This part guides a pool robot's pump flow, 15 m³/h, upward and roofs the filtered-water chamber behind the canister. Datum: the pump's axis, level with two screw posts 38 mm to either side and 35 mm behind.

- Impeller: 61.6 mm across, from 22 to 6 mm below; its screw ends 2 mm below.
- A fin offers support in front, 28 mm below, at 31.5 to 34.8 mm radius.
- The chamber's rear wall, 2.2 mm thick and 207 mm wide, ends level with the datum, its outside 45 mm behind. Suction up to 10 kPa pulls it forward.
- A drain flap hangs on that wall's 2.2 mm pegs, 7 mm below, and mustn't slip off.
- The canister's back is 12 mm behind, with a bay of 46 mm radius round the pump. Its lip seats 2.5 mm above.
- A stretchy ring seal, 78.4 mm bore, sits on a spigot 9.5 to 15.5 mm above. Its upper lip stands up to 17.6 mm above, and the lid presses it down to 17 mm.

No child's finger may reach the impeller from above. 30,000 a year.

Throat, guard, seal seat and roof all have to be true to the pump's axis, so they are one moulding. PP stands chlorine and is tough enough for the thin guard.

The throat has a radius of about 32 mm and leaves 1.2 to 1.4 mm round the impeller. Its lower edge rests on the fin. Above the impeller seven vanes carry three rings, 1.6 mm thick, with gaps of 4.8 mm, too narrow for a finger. The duct then flares to a spigot of 79 mm with a 0.6 mm bead that holds the seal.

The roof is 2.5 mm thick, so the canister's lip meets it at the right height. It takes the two screws. Two stays under it reach 4 mm down in front of the chamber's rear wall and hold it against the suction; they taper to lead the wall in. Behind the wall a lip hangs 0.2 mm off the pegs' ends and keeps the flap on.

The part in FreeCAD (millimetres):

```python
"""Pump duct. About the pump's axis: a throat round the impeller, guard vanes, a flare up to the seal's spigot, and a skirt down to the roof of the filter well, which is the filtered-water chamber.
The brief's datum, the top of the screw posts, is at z = 214 (ROOF_Z); y points forward."""

import FreeCAD as App
import Part
from FreeCAD import Vector
from math import radians, tan

DRAFT = 0.7
THIN_WALL = 2.5
CLEAR_D = 4.0
VENT_D = 3.5  # lets the air out of a hollow
CAN_HALF = 100
CAN_REAR = -75
CAN_CORNER = 7
NOTCH_R = 46
FILTER_RINGS = [(222, 103.8, 113)]
FILTER_REAR = -108
FILTER_WALL = 2.2
ROOF_Z, ROOF_FRONT = 214, -67
STAY_XS, STAY_T, STAY_H = (20, 92), 2.4, 4  # under the duct's roof
DRAIN_PEG_Z = ROOF_Z - 7
DRAIN_PEG_L = 2.2
PUMP_Y = -63
DUCT_Z, DUCT_TOP_Z, DUCT_R, DUCT_SCREW = 186, 229.5, 32, (38, -35)
SPIGOT_R, SPIGOT_Z, SPIGOT_BEAD = 39.5, 223.5, 0.6  # for the duct's seal
IMPELLER_Z = 192
IMPELLER_H = 16

UP = Vector(0, 0, 1)


def face(points):
    """A flat face with straight sides through the points."""
    return Part.Face(Part.makePolygon([*points, points[0]]))


def rect(x0, x1, y0, y1, z):
    return Part.makePolygon([Vector(x0, y0, z), Vector(x1, y0, z), Vector(x1, y1, z), Vector(x0, y1, z), Vector(x0, y0, z)])


def both_sides(points):
    """A half outline and its mirror image about the second axis."""
    return [*points, *[(-x, y) for x, y in points[::-1] if x]]


def prism(x0, x1, y0, y1, start, end, draft):
    """The rectangle at start, drawn to end; it narrows on the way by the draft."""
    by = abs(end - start) * tan(radians(draft))
    return Part.makeLoft([rect(x0, x1, y0, y1, start), rect(x0 + by, x1 - by, y0 + by, y1 - by, end)], True, True)


def turned(points):
    """A profile of (place along the axis, radius) revolved about z."""
    return face([Vector(0, radius, z) for z, radius in points]).revolve(Vector(0, 0, 0), UP, 360)


def mirrored(shape):
    return [shape, shape.mirror(Vector(0, 0, 0), Vector(1, 0, 0))]


def upright_edges(shape, x, y):
    """The upright edges at x and -x."""
    return [e for e in shape.Edges if abs(abs(e.CenterOfMass.x) - x) < 0.01 and abs(e.CenterOfMass.y - y) < 0.01]


VANE_Z, VANE_H, VANES, GUARD_RS = IMPELLER_Z + IMPELLER_H + 6, 9, 7, (13.6, 20, 26.4)


def duct_vents():
    """Through the flare, between two vanes; they let the air out of the double wall."""
    vent = Part.makeCylinder(VENT_D / 2, VANE_H, Vector(0, DUCT_R + 3.2, VANE_Z + 2.5))
    return [vent.rotated(Vector(0, 0, 0), UP, (k + 0.5) * 360 / VANES) for k in (1, 5)]


r, skirt, bead, under = DUCT_R, NOTCH_R - 0.7, SPIGOT_R + SPIGOT_BEAD, SPIGOT_Z - 2.2
half, lip, edge = FILTER_RINGS[-1][1], FILTER_REAR - DRAIN_PEG_L - 0.2, CAN_REAR - 0.6

outline = both_sides([(half, lip - 2.4), (half, ROOF_FRONT), (CAN_HALF + 0.9, ROOF_FRONT), (CAN_HALF + 0.9, edge), (skirt + 0.5, edge), (skirt + 0.5, ROOF_FRONT)])
roof = face([Vector(x, y, ROOF_Z) for x, y in outline]).extrude(Vector(0, 0, THIN_WALL))
roof = roof.makeFillet(8, upright_edges(roof, half, lip - 2.4))
roof = roof.makeFillet(CAN_CORNER + 0.3, upright_edges(roof, CAN_HALF + 0.9, edge))
rear = prism(-92, 92, lip - 2.1, lip, ROOF_Z + 1, DRAIN_PEG_Z - 2, DRAFT)
# two stays back the well's rear edge against the suction; they taper to lead it in
stay_y = FILTER_REAR + FILTER_WALL
stays = mirrored(prism(*STAY_XS, stay_y, stay_y + STAY_T, ROOF_Z + 1, ROOF_Z - STAY_H, 8))
duct = roof.multiFuse([rear, *stays]).removeSplitter().translated(Vector(0, -PUMP_Y, 0))
duct = duct.cut(Part.makeCylinder(skirt - 1, 5, Vector(0, 0, ROOF_Z - 1)))

body = turned([(DUCT_Z, r + 1.3), (DUCT_Z, r + 2.7), (VANE_Z + 2, r + 3.15), (under, SPIGOT_R - 0.6), (under, skirt - 2.3), (ROOF_Z, skirt - 2), (ROOF_Z, skirt), (SPIGOT_Z - 0.3, skirt - 0.3),
               (SPIGOT_Z, SPIGOT_R), (DUCT_TOP_Z - 2, SPIGOT_R), (DUCT_TOP_Z - 1.2, bead), (DUCT_TOP_Z, SPIGOT_R - 0.3), (DUCT_TOP_Z, SPIGOT_R - 1.9), (SPIGOT_Z, SPIGOT_R - 2.3),
               (VANE_Z + 3, r + 0.1), (VANE_Z, r - 0.1), (DUCT_Z + 4, r + 0.25)])
# two ribs shut the slots beside the canister's bay
ribs = mirrored(prism(skirt - 1.5, skirt + 0.55, ROOF_FRONT - PUMP_Y - 0.5, 0, ROOF_Z, SPIGOT_Z - 0.35, 0.55))
duct = duct.multiFuse([body, *ribs]).removeSplitter()

hub = turned([(VANE_Z, 0), (VANE_Z, 8), (VANE_Z + VANE_H, 7.8), (VANE_Z + VANE_H, 5.8), (VANE_Z + 2.2, 5.5), (VANE_Z + 2.2, 0)])
side = [(6.8, VANE_Z), (r + 1.5, VANE_Z), (r + 6.2, VANE_Z + VANE_H), (6.8, VANE_Z + VANE_H)]
vane = face([Vector(-2, y, z) for y, z in side]).extrude(Vector(4, 0, 0))
vane = vane.common(prism(-1.1, 1.1, 0, 60, VANE_Z, 240, 1))
vanes = [vane.rotated(Vector(0, 0, 0), UP, k * 360 / VANES) for k in range(VANES)]
# rings leave gaps of 4.8, which keep a child's finger out
rings = [turned([(VANE_Z, at - 0.8), (VANE_Z, at + 0.8), (VANE_Z + 6, at + 0.7), (VANE_Z + 6, at - 0.7)]) for at in GUARD_RS]
duct = duct.multiFuse([hub, *vanes, *rings]).removeSplitter()

screws = mirrored(Part.makeCylinder(CLEAR_D / 2, 5, Vector(*DUCT_SCREW, ROOF_Z - 1)))
result = duct.cut([*screws, *duct_vents()]).removeSplitter()
Part.show(result)
```
